This is the outlet half of a ring of NF3 plasma under vacuum. Origin: middle of its 25 mm leg; outlet towards -y, other half towards +x.

- y=-96: port block. O-ring 28×2; water ports x=±13, z=±22; M4 screws x=-25.5, -0.2, 19.2, 44.5, z=±43.
- x=38: other half, turned 180° about z, 1 mm away. Channels 26 mm, y=±56; alumina rings 39/32×2.7; O-rings 39×3.5; M6 bolts z=±38, 2.5 kN each.
- Ferrite window: x=-27 to 22.25, z=±32.25, 50 mm long. Live coil reaches x=-23.5, y=±29.
- x=-32: ignition disc 25×3 on O-ring 15×2, 12 mm deep, y=-56, retainer M4 z=±17.5; 107 W foot, M6 y=50, z=±12; booster, M3 y=-85, -39, z=37; cut-out, M4 y=-45, z=-37.
- z=±49.5: clamps, M4 (±12, -38); cover bars, M5 (9.5, -76); on +z, M4 lugs (-14,-73), (30,-73), (0,39).

Plasma heat is 1.75 kW; water 6 l/min, 6.9 bar. 400 a year.

Fluorine, vacuum and 1.75 kW meet in one wall. I mill the block from 6061-T6, which conducts heat well, and hard anodise it 55 µm. The channels' junctions, and the mouths and lips towards the other half, are rounded R1 to R2, because the coat closes only over round edges. Both ends of the 12 mm ignition opening and the leg's mouth at y=-96 are rounded R1 too: on sharp edges the coat would stay open there, and the fluorine would attack the metal. R1 leaves 0.5 mm of flat inside the O-rings at the disc and at the port.

- **Water.** Four straight 7 mm holes are gun-drilled from the port face. Plugged 8 mm cross holes join them in pairs. At least 5.5 mm of metal parts water from gas.
- **Waist.** A 40 x 60 mm section leaves 2.25 mm to the ferrite on three sides and 7 mm on the coil's side.
- **Joints.** A closed ring would short the drive, so two 9.5 mm bolt holes have room for insulating sleeves. At one channel the alumina ring sits 1.7 mm deep, which keeps the gap and squeezes the seal by 23%. A 2 mm lip hides both from the plasma; the other channel has the matching seat.
- **Ignition.** A recess 15 mm deep holds the disc over a 12 mm opening. The 26 mm channels' round ends are centred 2 mm past the leg's axis, so the opening lies wholly within one of them. Its inner edge is then a plain circle, which a cutter can round through the channel; with the end centred on the axis, the edge would run across the R2 junctions. Between the round end and the O-ring's groove 2.4 mm of metal is left.

The part in build123d (millimetres):

```python
"""Outlet plasma block. This half carries igniter, booster, thermal switch and the cold plate."""

from build123d import *

X, Y, Z = Vector(1, 0, 0), Vector(0, 1, 0), Vector(0, 0, 1)
BOTH = (-1, 1)
PIPE = 13.16
PIPE_DEPTH = 14.5
JACK = 2.84  # 4-40 UNC
PITCH = {3: 0.5, 4: 0.7, 5: 0.8, 6: 1.0, PIPE: 1.337, JACK: 0.635}
TAP_DRILL = {3: 2.5, 4: 3.3, 5: 4.2, 6: 5, PIPE: 11.5}
LEG_PITCH = 77
PORT_OFFSET = 9.5
BLOCK_W = 99
BLOCK_TOP = 127
BLOCK_SEAT = 96
SIDE = BLOCK_W / 2
BLOCK_SCREWS = [(PORT_OFFSET + x, -BLOCK_TOP, s * 43) for x in (-35, -9.7, 9.7, 35) for s in BOTH]
TAP = 9.5  # depth of the small blind threads
TUBE_R = 22
WATER_D, TURN_D, WATER_X, TURN_Y, OVERRUN = 7, 8, 13, 71, 4  # drilled passages and the holes that cross them
WATER_HOLES = [(s * WATER_X, -BLOCK_SEAT, t * TUBE_R) for s in BOTH for t in BOTH]
BREAK_GROOVE = (31.5, 48, 1.7)
WINDOW_GROOVE = (15, 20.6, 1.55)
CHANNEL_D, CROSS_D, CROSS_Y, GAP = 25, 26, 56, 1
CROSS_END = -2  # centre of the cross channels' round ends, past the leg's axis, so that the ignition opening lies wholly within one
JUNCTION_R, MOUTH_R, LIP_R, OPENING_R = 2, 1.5, 1, 1  # hard anodising closes only over round edges
BACK, JOINT, FAR_END = -32, (LEG_PITCH - GAP) / 2, 82
FLANGE_END, FLANGE_T, FLANGE_TAP = 2 * PORT_OFFSET - BACK, 11, 12.5
FLANGE_THREADS = [(x, -BLOCK_SEAT, z) for x, _, z in BLOCK_SCREWS]
WAIST_X, WAIST_Y, WAIST_Z, COIL_ROOM = 20, 30, 30, 33
LIP_H, LIP_SEAT_D, LIP_SEAT_DEPTH = 2, 34.2, 2.3
BOLT_Z, BOLT_SEAT_X, BOLT_BORE_D, BOLT_HOLE_D, BOLT_TAP = 38, 24, 18.5, 9.5, 15
BOLT_HOLES = [(BACK, CROSS_Y, s * BOLT_Z) for s in BOTH]
BOLT_THREADS = [(JOINT, -CROSS_Y, s * BOLT_Z) for s in BOTH]
TURN_PORTS = [(BACK, TURN_Y, s * TUBE_R) for s in BOTH]
BAR_SCREW_Y, BAR_TAP = -76, 13
CLAMP_SCREWS = [(s * 12, -38) for s in BOTH]
IGNITER, IGNITER_D, WINDOW_X, WINDOW_SEAT_D = (BACK, -CROSS_Y, 0), 12, -17, 25.8
HOLDER_SCREW_R = 17.5
BOOSTER = (BACK, -62, 37)
BOOSTER_EAR = 23
HOLDER_SCREWS = [(BACK, -CROSS_Y, s * HOLDER_SCREW_R) for s in BOTH]
BOOSTER_SCREWS = [(BACK, BOOSTER[1] + s * BOOSTER_EAR, BOOSTER[2]) for s in BOTH]
BLOCK_SWITCH = (BACK, -45, -37)
EARTH_SCREW, LINK_SCREW = (-14, -73, SIDE), (30, -73, SIDE)
SENSE_SCREW = (0, 39, SIDE)  # the outlet block is one turn through its core, so its far end shows half the loop voltage
FOOT_BOLT_Y = 50
FOOT_THREADS = [(BACK, FOOT_BOLT_Y, s * 12) for s in BOTH]


def at(points, way=Z, lift=0):
    """A place at each point, lifted along the way that its z axis points."""
    return [Plane(Vector(p) + way * lift, x_dir=Z if way.X else X, z_dir=way).location for p in points]


def brick(x, y, z, mode=Mode.ADD):
    with Locations((sum(x) / 2, sum(y) / 2, sum(z) / 2)):
        Box(*[abs(b - a) for a, b in (x, y, z)], mode=mode)


def disc(d, z0, z1, mode=Mode.ADD):
    with Locations((0, 0, (z0 + z1) / 2)):
        Cylinder(d / 2, abs(z1 - z0), mode=mode)


def drill(places, d, depth):
    with Locations(places):
        disc(d, -depth, 0, Mode.SUBTRACT)


def tap(places, size, depth):
    drill(places, TAP_DRILL[size], depth + 1.5 * PITCH[size])
    drill(places, size, depth)


def groove(places, inside, outside, depth):
    with Locations(places):
        add(Pos(0, 0, -depth) * make_ring(outside, inside, depth), mode=Mode.SUBTRACT)


def make_plasma_block():
    """Half of the loop: one leg, waisted for the cores, and half of each cross channel."""
    with BuildPart() as p:
        brick((BACK, FLANGE_END), (-BLOCK_SEAT, FLANGE_T - BLOCK_SEAT), (-SIDE, SIDE))
        brick((BACK, JOINT), (-BLOCK_SEAT, -WAIST_Y), (-SIDE, SIDE))
        Box(2 * WAIST_X, 2 * WAIST_Y, 2 * WAIST_Z)
        brick((BACK, JOINT), (WAIST_Y, FAR_END), (-SIDE, SIDE))
        brick((BACK, -WAIST_X), (-COIL_ROOM, COIL_ROOM), (-SIDE, SIDE), Mode.SUBTRACT)  # clear of the live primary
        near, far = at([(JOINT, s * CROSS_Y, 0) for s in BOTH], X)
        drill(far, *BREAK_GROOVE[1:])
        with Locations(far):
            disc(BREAK_GROOVE[0], -BREAK_GROOVE[2], LIP_H)  # the lip shields spacer and seal from the plasma
        drill(near, LIP_SEAT_D, LIP_SEAT_DEPTH)
        drill(at([(JOINT, s * CROSS_Y, 0) for s in BOTH], X, LIP_H), CROSS_D, JOINT + LIP_H - CROSS_END)
        with Locations(at([(CROSS_END, s * CROSS_Y, 0) for s in BOTH], X)):
            Sphere(CROSS_D / 2, arc_size2=0, align=(Align.CENTER, Align.CENTER, Align.MAX), mode=Mode.SUBTRACT)
        drill(at([(0, -BLOCK_SEAT, 0)], -Y), CHANNEL_D, BLOCK_SEAT + CROSS_Y)
        fillet([e for e in p.edges(Select.NEW) if e.center().Y > 1 - BLOCK_SEAT], JUNCTION_R)
        for d, x, r in ((CROSS_D, JOINT + LIP_H, MOUTH_R), (CROSS_D, JOINT - LIP_SEAT_DEPTH, MOUTH_R),
                        (BREAK_GROOVE[0], JOINT + LIP_H, LIP_R), (LIP_SEAT_D, JOINT, LIP_R)):
            fillet([e for e in p.edges().filter_by(GeomType.CIRCLE) if abs(e.radius - d / 2) + abs(e.arc_center.X - x) < 0.01], r)
        fillet(p.edges().filter_by(GeomType.CIRCLE).sort_by(Axis.Y)[0], OPENING_R)  # the leg's mouth, inside the port's O-ring
        drill(at(WATER_HOLES, -Y), WATER_D, BLOCK_SEAT + TURN_Y)
        drill(at(TURN_PORTS, -X), TURN_D, WATER_X - BACK + OVERRUN)
        tap(at(TURN_PORTS, -X), PIPE, PIPE_DEPTH)
        tap(at(FLANGE_THREADS, -Y), 4, FLANGE_TAP)
        drill(at(BOLT_HOLES, -X), BOLT_BORE_D, BOLT_SEAT_X - BACK)
        drill(at(BOLT_HOLES, -X), BOLT_HOLE_D, JOINT - BACK)
        tap(at(BOLT_THREADS, X), 6, BOLT_TAP)
        tap(at([LINK_SCREW]), 4, TAP)
        for s in BOTH:
            tap(at(CLAMP_SCREWS, Z * s, SIDE), 4, TAP)
            tap(at([(PORT_OFFSET, BAR_SCREW_Y)], Z * s, SIDE), 5, BAR_TAP)
    return p.part


def make_ring(outside, bore, height):
    with BuildPart() as p:
        disc(outside, 0, height)
        Hole(bore / 2)
    return p.part


with BuildPart() as p:
    add(make_plasma_block())
    tap(at(FOOT_THREADS, -X), 6, BOLT_TAP)
    drill(at([IGNITER], -X), WINDOW_SEAT_D, WINDOW_X - BACK)
    drill(at([IGNITER], -X), IGNITER_D, -BACK)
    fillet(p.edges(Select.NEW), OPENING_R)  # both ends of the opening
    groove(at([IGNITER], -X, BACK - WINDOW_X), *WINDOW_GROOVE)
    tap(at(BOOSTER_SCREWS, -X), 3, TAP)
    tap(at(HOLDER_SCREWS + [BLOCK_SWITCH], -X) + at([EARTH_SCREW, SENSE_SCREW]), 4, TAP)

result = p.part
```
